Four upright 80 mm square tubes carry a robot arm, and cross-members must tie them into a stiff frame. Neighbouring tubes stand at 295 mm centres, so their facing sides are 215 mm apart. Six members are welded between tubes, four of them directly under the top plate. A seventh runs halfway up between the inner sides of two opposite members, and should be the same piece. When the arm stops hard, an end sees up to 300 Nm in the vertical plane. The members may not stand out beyond the tubes. With seven to a stand, 2,800 are needed a year, painted after welding.

Stock rectangular tube in S235, 80 × 60 × 3 mm, needs one saw cut at each end and no tooling. It lies with its 80 mm side level, flush with the uprights. That width also leaves 295 − 80 = 215 mm between two opposite members, so the seventh has the same length as the rest.

Upright, the 60 mm side gives a section modulus of about 15,000 mm³, and 300 Nm makes about 20 MPa. Once both ends are welded shut, the air inside would blow through the last of the seam. A 4 mm hole in the middle of one 80 mm side lets it out; that side is laid downward, so that coolant does not collect in it.

The model, in build123d:

```python
"""Rail."""

import math
from dataclasses import dataclass
from build123d import *

LEAD = 0.5  # lead-in chamfer
PITCH = {3: 0.5, 4: 0.7, 5: 0.8, 6: 1, 8: 1.25, 10: 1, 12: 1.75, 16: 2, 20: 1.5, 32: 1.5, 36: 1.5}  # M10, M20, M32 and M36 are the fine threads of plugs and glands
TAP_DRILL = {3: 2.5, 4: 3.3, 5: 4.2, 6: 5, 8: 6.8, 10: 9, 12: 10.2, 16: 14, 20: 18.5, 32: 30.5, 36: 34.5}
DRILL_POINT = 140


def polar(radius, angle, centre=(0, 0)):
    return (centre[0] + radius * math.cos(math.radians(angle)), centre[1] + radius * math.sin(math.radians(angle)))


def corners(w, h, centre=(0, 0)):
    return [(centre[0] + i * w / 2, centre[1] + j * h / 2) for i, j in ((1, 1), (-1, 1), (-1, -1), (1, -1))]


TUBE, TUBE_WALL, TUBE_R, LEG_PITCH = 80, 3, 5, 295
RAIL_L = LEG_PITCH - TUBE
RAIL_W, RAIL_H = TUBE, 60


@dataclass
class Cut:
    """A machined feature, square to a plane whose z points out of the metal. It runs from top above the plane to depth below it.
    kind: pocket, seat (a fit, with lead-in), sink (flat bottom), hole, pin (reamed), thread, groove (inside a bore of clear),
    bore (widens a seat's mouth), slot (its flanks fit a pin), vee (a V-groove between two points; its size is its angle).
    size: a diameter, or width, height, corner radius and, if it lies aslant, an angle. clear: a diameter that is open already. boss: one that is left standing."""
    kind: str
    size: object
    depth: float
    at: object = ((0, 0),)
    top: float = 0
    clear: float = 0
    boss: float = 0
    point: float = DRILL_POINT


def facing(way, at):
    """The plane at a coordinate, looking out along an axis."""
    z = Vector(*(int(way[0] + "1") * (way[1] == a) for a in "XYZ"))
    x = {"+Z": (1, 0, 0), "-Z": (1, 0, 0), "-Y": (1, 0, 0), "+Y": (1, 0, 0), "+X": (0, 1, 0), "-X": (0, -1, 0)}[way]
    return Plane(Vector(*(at * (way[1] == a) for a in "XYZ")), x, z)


def spun(profile):
    """A solid about Z from points (diameter, z)."""
    return Solid.revolve(Face(Wire.make_polygon([(d / 2, 0, z) for d, z in profile])), 360, Axis.Z)


def hull(circles):
    """The outline round circles (x, y, radius), given counter-clockwise; one with a negative radius dents it from outside."""
    normals = [math.degrees(math.atan2(b[1] - a[1], b[0] - a[0]) - math.acos((a[2] - b[2]) / math.dist(a[:2], b[:2])))
               for a, b in zip(circles, circles[1:] + circles[:1])]
    edges = []
    for k, (a, b) in enumerate(zip(circles, circles[1:] + circles[:1])):
        sweep = (normals[k] - normals[k - 1]) % 360 - 360 * (a[2] < 0)
        edges.append(Edge.make_three_point_arc(*(polar(a[2], normals[k - 1] + sweep * f, a) for f in (0, 0.5, 1))))
        edges.append(Edge.make_line(polar(a[2], normals[k], a), polar(b[2], normals[k], b)))
    return Face(Wire(edges))


def oblong(w, h, r, centre=(0, 0), angle=0):
    """Corner circles of a rounded rectangle or a slot."""
    return [(*polar(y, angle + 90, polar(x, angle, centre)), r) for x, y in dict.fromkeys(corners(w - 2 * r, h - 2 * r))]


def drill_depth(cut):
    """The depth of the drilled full diameter under a thread or a reamed hole."""
    return cut.depth + (3 * PITCH[cut.size] if cut.kind == "thread" else 1.5)


def cutter(cut):
    """The room that one feature takes out."""
    d, top, low = cut.size, cut.top, -cut.depth
    point = 0.5 / math.tan(math.radians(cut.point / 2))
    if isinstance(d, tuple):
        return Solid.extrude(Pos(0, 0, low) * hull(oblong(*d[:3], (0, 0), *d[3:])), (0, 0, top - low))
    if cut.kind == "vee":
        half, run = cut.depth * math.tan(math.radians(d / 2)) + 0.02, Vector(cut.at[1]) - Vector(cut.at[0])
        return Solid.extrude_taper(-hull([(0, 0, half), (run.X, run.Y, half)]), (0, 0, low), d / 2)
    if cut.kind == "thread":
        core, end = TAP_DRILL[d], -drill_depth(cut)
        return spun([(0, top), (d, top), (d, low), (core, low), (core, end), (0, end - core * point)])
    if cut.kind in ("hole", "pin"):
        low = -drill_depth(cut) if cut.kind == "pin" else low
        return spun([(0, top), (d, top), (d, low), (0, low - d * point)])
    if cut.kind == "seat":
        return spun([(0, top), (d + 2 * LEAD, top), (d, top - LEAD), (d, low), (0, low)])
    return spun([(cut.boss, top), (d, top), (d, low), (cut.boss, low)])


def machine(sides):
    """Cuts the features of each side out of the part."""
    for plane, cuts in sides:
        for cut in cuts:
            tool = cutter(cut)
            add([plane.location * Pos(*p) * tool for p in (cut.at[:1] if cut.kind == "vee" else cut.at)], mode=Mode.SUBTRACT)


def box_tube(w, h, length):
    with BuildPart() as tube:
        with BuildSketch():
            RectangleRounded(w, h, TUBE_R)
            RectangleRounded(w - 2 * TUBE_WALL, h - 2 * TUBE_WALL, TUBE_R - TUBE_WALL, mode=Mode.SUBTRACT)
        extrude(amount=length)
    return tube.part


RAIL_SIDES = [(facing("-Y", -RAIL_H / 2), [Cut("hole", 4, TUBE_WALL + 1, [(0, RAIL_L / 2)])])]  # vent

with BuildPart() as rail:
    add(box_tube(RAIL_W, RAIL_H, RAIL_L))
    machine(RAIL_SIDES)

result = rail.part
```
